This part stays bolted to a robot's wrist and lets a small gripper lock on and off without reaching inside it. Take the centre of the wrist's face as datum.

Below is an ISO 9409-1-50-4-M6 wrist: four M6 on a 50 mm circle, a 31.5 mm recess and a 6 mm dowel on the same circle, at the rear, midway between two bolts. Bolt heads are 4 mm high.

Above, the gripper's floor ring is 5.7 mm thick with a 58 mm bore. Four gates in it, 12 mm wide, reach 32 mm from the centre. The gripper drops on and turns 45°, until a 2 mm pin in the ring, which reaches 8.2 mm height, meets the flank of a lug. Over the ring is a groove 66 mm across, up to 12.2 mm high. Four M2.5 screws arrive radially at 3.2 mm height, at 20° and 60° to either side of the rear.

The joint carries about 3 N m from weight and acceleration. Make 500 a year for indoor use.

Two round fits and a bayonet lock make this a turned part, with the lugs and holes milled afterwards. It is 6061, anodised with the fits masked.

A 57.94 mm spigot centres the gripper, and a 31.48 mm pilot, 3 mm long, centres the flange in the wrist. Four lugs, 11 mm wide and 2 mm thick, reach 62.6 mm across. They pass the gates and leave 0.1 mm over the ring. At 3 N m over some 60 mm a lug sees about 50 N, or 50 / (11 × 2) = 2.3 MPa in shear.

Total thickness is 7.8 mm, so the bolt heads end at 11.8 mm, 0.4 mm under the groove's roof. The dowel hole is blind, so that the dowel can't work its way up into the gripper.

Four M2.5 threads, 7 mm long, take the radial screws between the M6 holes. A dish 37 mm across and 5.8 mm deep saves about 17 g.

The model, in build123d:

```python
"""Arm flange. It lies on the wrist at z = 0."""

from math import cos, radians, sin
from build123d import *

UP = (Align.CENTER, Align.CENTER, Align.MIN)
DOWN = (Align.CENTER, Align.CENTER, Align.MAX)
LEAD_IN = 0.3
M2, M2_5, M3, M6 = 2, 2.5, 3, 6
PITCH = {M2: 0.4, M2_5: 0.45, M3: 0.5}
CLEAR = {M2: 2.4, M2_5: 2.9, M3: 3.4, M6: 6.6}
BASE_D = 75
RING_T, RING_BORE = 5.7, 58
GROOVE_D = 66
ISO_PCD, ISO_ANGLE, ISO_PILOT_D, ISO_PILOT_L, ISO_PILOT_PLAY = 50, 45, 31.5, 3, 0.02
ISO_DOWEL_D, ISO_DOWEL_DEPTH = 6, 5  # blind, so the dowel can't work its way into the gripper
REAM_STOCK, REAM_RUN_ON = 0.2, 0.6
SPIGOT_PLAY, LUG_PLAY = 0.06, 0.1
LUG_D, LUG_ROOT_D, LUG_W, LUG_T, LUG_R, LUG_CUT = 62.6, 57, 11, 2, 2.2, 2.2
FLANGE_T = RING_T + LUG_PLAY + LUG_T
DISH_D, DISH_DEPTH = 37, 5.8
BASE_SCREW_Z, BASE_SCREW_ANGLES = 3.2, (30, 70, 110, 150)
BASE_THREAD_L, BASE_HOLE_L = 7, 8.4
SIDES = (1, -1)


def polar(d, angles):
    return [(d / 2 * cos(radians(a)), d / 2 * sin(radians(a))) for a in angles]


ISO_HOLES = polar(ISO_PCD, range(ISO_ANGLE, 360, 90))
ISO_DOWEL = (0, ISO_PCD / 2)


def rims(part, d):
    """The circular edges of this diameter."""
    return part.edges().filter_by(GeomType.CIRCLE).filter_by(lambda e: abs(2 * e.radius - d) < 1e-4)


def lug_outline():
    """Its lugs run on past their turned tips."""
    with BuildSketch(mode=Mode.PRIVATE) as sketch:
        for s in SIDES:
            Rectangle(BASE_D, LUG_W, rotation=s * ISO_ANGLE)
        Circle(GROOVE_D / 2, mode=Mode.INTERSECT)
        Circle(LUG_ROOT_D / 2)
        fillet([v for flank in sketch.edges().filter_by(GeomType.LINE) for v in flank.vertices().sort_by_distance((0, 0, 0))[:1]], LUG_R)
    return sketch.sketch


def base_screws(d):
    """The base screws' axes, facing outward on this diameter."""
    return [Plane((x, y, BASE_SCREW_Z), z_dir=(x, y, 0)).location for x, y in polar(d, BASE_SCREW_ANGLES)]


with BuildPart() as flange:
    Cylinder((RING_BORE - SPIGOT_PLAY) / 2, FLANGE_T - LUG_T, align=UP)
    Cylinder((ISO_PILOT_D - ISO_PILOT_PLAY) / 2, ISO_PILOT_L, align=DOWN)
    with Locations(ISO_DOWEL):
        Cylinder(ISO_DOWEL_D / 2, ISO_DOWEL_DEPTH, align=UP, mode=Mode.SUBTRACT)
        Cylinder((ISO_DOWEL_D - REAM_STOCK) / 2, ISO_DOWEL_DEPTH + REAM_RUN_ON, align=UP, mode=Mode.SUBTRACT)
    chamfer([rims(flange, d).sort_by(Axis.Z)[0] for d in (ISO_PILOT_D - ISO_PILOT_PLAY, ISO_DOWEL_D)], LEAD_IN)
    with Locations((0, 0, FLANGE_T)):
        Cylinder(LUG_D / 2, LUG_T, align=DOWN)
        Hole(DISH_D / 2, DISH_DEPTH)
    with BuildSketch(Plane.XY.offset(FLANGE_T)):
        Circle(BASE_D / 2)
        add(lug_outline(), mode=Mode.SUBTRACT)
    extrude(amount=-LUG_CUT, mode=Mode.SUBTRACT)
    with Locations(*ISO_HOLES):
        Hole(CLEAR[M6] / 2)
    with Locations(*base_screws(RING_BORE)):
        Hole(M2_5 / 2, BASE_THREAD_L)
        Hole((M2_5 - PITCH[M2_5]) / 2, BASE_HOLE_L)

result = flange.part
```
